Your part is the lowest block of a valve for two-part glue. It takes the two streams from the valve's needles to a throw-away mixer and must keep them apart all the way, because mixed glue sets in minutes.

Datum: the joint with the block above, which is 36 x 28, and its centre. The needles are 4 mm thick and stand 8 either side of the centre along the long side. When open they dip 5 below the joint. A rubber ring of 10.5 bore round each needle seals against your top face. The block above has M3 threads at 13.5 and 10 from the centre lines.

The mixer's mouth, 10.4 bore and 14 outside, seats 24 below the joint. Its nut has an M16 x 1.5 thread, is 24 across and starts 14 below. Glue comes at 4 bar, 7 at most. 200 a year.

The streams come in 16 mm apart and must leave inside a 10.4 mm mouth. Under each needle is a well, 7 mm wide and 6.5 deep. The needle dips into it with 1.5 mm to spare below and all round. The well lies inside the sealing ring, so the top face stays flat.

From the nose's tip, two 2.8 mm holes go up, 7 mm apart. That keeps 4.2 mm of metal between the glues and fits inside the mixer's mouth. Cross holes drilled from both ends join wells and outlets; their outer ends are threaded M4 for plugs.

The block is 10 mm thick, with a nose 14 mm long, threaded M16 x 1.5 and a relief of 13.5 mm behind the thread. Block and nose are milled in one piece from 6061, so there is no joint to leak, and the thread is cut on the lathe. The four M3 heads are sunk into the underside.

The model, in build123d:

```python
"""Manifold. Leads the two streams, still apart, to the nose that carries the mixer.
The origin is the centre of the block's underside, 10 below the joint with the block above; z points up."""

from build123d import *

UP = (0, 0, 1)
DOWN = (0, 0, -1)
BOTH = (-1, 1)
CUT = Mode.SUBTRACT
CLEAR = {3: 3.4, 4: 4.5, 5: 5.5, 6: 6.6, 8: 9}
HEAD_D, HEAD_DEPTH = {3: 6.2, 4: 7.8, 5: 9.5}, {3: 3.3, 4: 4.4, 5: 5.4}  # counterbores for ISO 4762
VALVE_WIDTH = 36
VALVE_DEPTH = 28
BORE_X = 8
TIE_PITCH = (27, 20)
FLUID_Z = 10
OUTLET_X = 3.5
OUTLET_D = 2.8
WELL = (7, 6.5)
NOSE_THREAD = 16
NOSE_LENGTH = 14


def pair(half):
    return (-half, half)


def grid(xs, ys, zs):
    """Every point with one of these x, y and z."""
    xs, ys, zs = (v if isinstance(v, (tuple, list)) else (v,) for v in (xs, ys, zs))
    return [(x, y, z) for x in xs for y in ys for z in zs]


def about(middle, pitch):
    return (middle - pitch / 2, middle + pitch / 2)


def prism(sketch, span, plane=Plane.XY, mode=Mode.ADD):
    extrude(plane.offset(span[0]) * sketch, span[1] - span[0], dir=plane.z_dir, mode=mode)


def turned(profile, points=((0, 0, 0),), way=UP, mode=Mode.ADD):
    """Revolves a profile of (diameter, length) about the given way at each point."""
    body = Solid.revolve(Face(Wire.make_polygon([(d / 2, 0, z) for d, z in profile])), 360, Axis.Z)
    add([Plane(p, z_dir=way).location * body for p in points], mode=mode)


def drilled(points, way, d, depth, blind=False):
    turned([(0, 0), (d, 0), (d, depth), (0, depth + 0.3 * d * blind)], points, way, CUT)


def stepped(points, way, wide, step, d, depth):
    turned([(0, 0), (wide, 0), (wide, step), (d, step), (d, depth), (0, depth)], points, way, CUT)


def counterbored(points, way, size, depth):
    stepped(points, way, HEAD_D[size], HEAD_DEPTH[size], CLEAR[size], depth)


def pattern(at, pitch, z):
    return grid(about(at[0], pitch[0]), about(at[1], pitch[1]), z)


def valve_block(span):
    with BuildSketch() as sketch:
        Rectangle(VALVE_WIDTH, VALVE_DEPTH)
        chamfer(sketch.vertices(), 1.5)
    prism(sketch.sketch, span)


def bores(z):
    return grid(pair(BORE_X), 0, z)


def ties(z):
    return pattern((0, 0), TIE_PITCH, z)


mid, d, tip = FLUID_Z / 2, NOSE_THREAD, -NOSE_LENGTH
with BuildPart() as p:
    valve_block((0, FLUID_Z))
    turned([(0, tip), (d - 2, tip), (d, tip + 1), (d, -4), (13.5, -4), (13.5, 0), (0, 0)])
    counterbored(ties(0), UP, 3, FLUID_Z)
    drilled(bores(FLUID_Z), DOWN, *WELL)
    drilled(grid(pair(OUTLET_X), 0, tip), UP, OUTLET_D, NOSE_LENGTH + mid + 1.5, blind=True)
    for side in BOTH:  # cross passages, plugged
        reach = VALVE_WIDTH / 2 - OUTLET_X
        turned([(0, 0), (4, 0), (4, 5.5), (3.3, 5.5), (3.3, reach), (0, reach + 1)], [(side * VALVE_WIDTH / 2, 0, mid)], (-side, 0, 0), CUT)

result = p.part
```
